The stator core of a six-pole servo motor is a 70 mm stack of these sheets, and 100,000 sheets are needed a year. About the motor's axis, the stack is shrunk into a 60 mm J7 aluminium bore, a rotor 31.2 mm across turns inside it at up to 4,000 rpm, and nine coils of 56 turns of 0.63 mm wire are wound in place by a needle 1.6 mm thick, over film insulation. A 3 mm pin whose tip is 28.4 mm from the axis must fix the stack's angle in one position only and take 4.5 N m, and two leads, each 1.2 mm across, have to slide past the core side by side along its rim.

The field alternates at 4,000 / 60 × 3 = 200 Hz, so the core is of thin sheet: 0.35 mm M270-35A, 200 to a stack. That number pays for a progressive die, and varnished strip lets the sheets bond to each other.

The blank is 60.09 mm across for the shrink fit. The 32 mm bore leaves 0.4 mm to the rotor. Nine straight teeth, 5.6 mm wide, carry the coils. The yoke is 3 mm at its narrowest, beside the notches, a little over half a tooth, as each tooth's flux parts to both sides. The slot mouths are 2.5 mm, so the needle passes with film on both lips.

Each tooth has a notch behind it in the rim. One is 3.1 mm wide and takes the pin; the others are 2.7 mm, so the pin can't enter the wrong one, yet the two leads fit side by side.

The model, in build123d:

```python
"""Lamination."""

import math
from build123d import *

SPIGOT_BORE = 60
STATOR_D, STATOR_BORE, SHRINK = SPIGOT_BORE, 32, 0.09
SHEET_T = 0.35
TEETH, TOOTH_W, TIP_AT, YOKE_AT, SLOT_MOUTH, SLOT_R, SLOT_BACK_R = 9, 5.6, 17.2, 25.8, 2.5, 0.5, 12
TOOTH_PITCH = 360 / TEETH
KEY_NOTCH_W, LEAD_NOTCH_W, NOTCH_AT, NOTCH_R = 3.1, 2.7, 28.1, 0.5  # one behind each tooth; the pin enters only the first


def rounded_outline(corners):
    with BuildSketch(mode=Mode.PRIVATE) as outline:
        Polygon([(x, y) for x, y, _ in corners], align=None)
        for x, y, r in corners:
            if r:
                fillet(outline.vertices().sort_by_distance((x, y, 0))[0], r)
    return outline.sketch


def slot_point(along, aside):
    """A point given along and beside a tooth, in the frame of the slot next to it."""
    point = Vector(along, aside).rotate(Axis.Z, -TOOTH_PITCH / 2)
    return point.X, point.Y


def slot_corners():
    """One slot along +x as (x, y, radius) corners, anticlockwise; its mouth runs into the bore."""
    half = math.radians(TOOTH_PITCH / 2)
    lip = slot_point(TIP_AT, TIP_AT * math.tan(half) - SLOT_MOUTH / 2 / math.cos(half))
    side = [(STATOR_BORE / 2 - 1, lip[1], 0), (*lip, 0), (*slot_point(TIP_AT, TOOTH_W / 2), SLOT_R), (*slot_point(YOKE_AT, TOOTH_W / 2), SLOT_R)]
    return [*side, (YOKE_AT / math.cos(half), 0, SLOT_BACK_R), *[(x, -y, r) for x, y, r in side[::-1]]]


def notch_corners(width):
    """A notch in the rim, behind the tooth at +x."""
    out = STATOR_D / 2 + 1
    return [(NOTCH_AT, -width / 2, NOTCH_R), (out, -width / 2, 0), (out, width / 2, 0), (NOTCH_AT, width / 2, NOTCH_R)]


NOTCHES = [(k * TOOTH_PITCH, LEAD_NOTCH_W if k else KEY_NOTCH_W) for k in range(TEETH)]

with BuildPart() as sheet:
    with BuildSketch():
        Circle((STATOR_D + SHRINK) / 2)
        Circle(STATOR_BORE / 2, mode=Mode.SUBTRACT)
        with PolarLocations(0, TEETH, TOOTH_PITCH / 2):
            add(rounded_outline(slot_corners()), mode=Mode.SUBTRACT)
        for angle, width in NOTCHES:
            add(rounded_outline(notch_corners(width)), rotation=angle, mode=Mode.SUBTRACT)
    extrude(amount=SHEET_T)

result = sheet.part
```
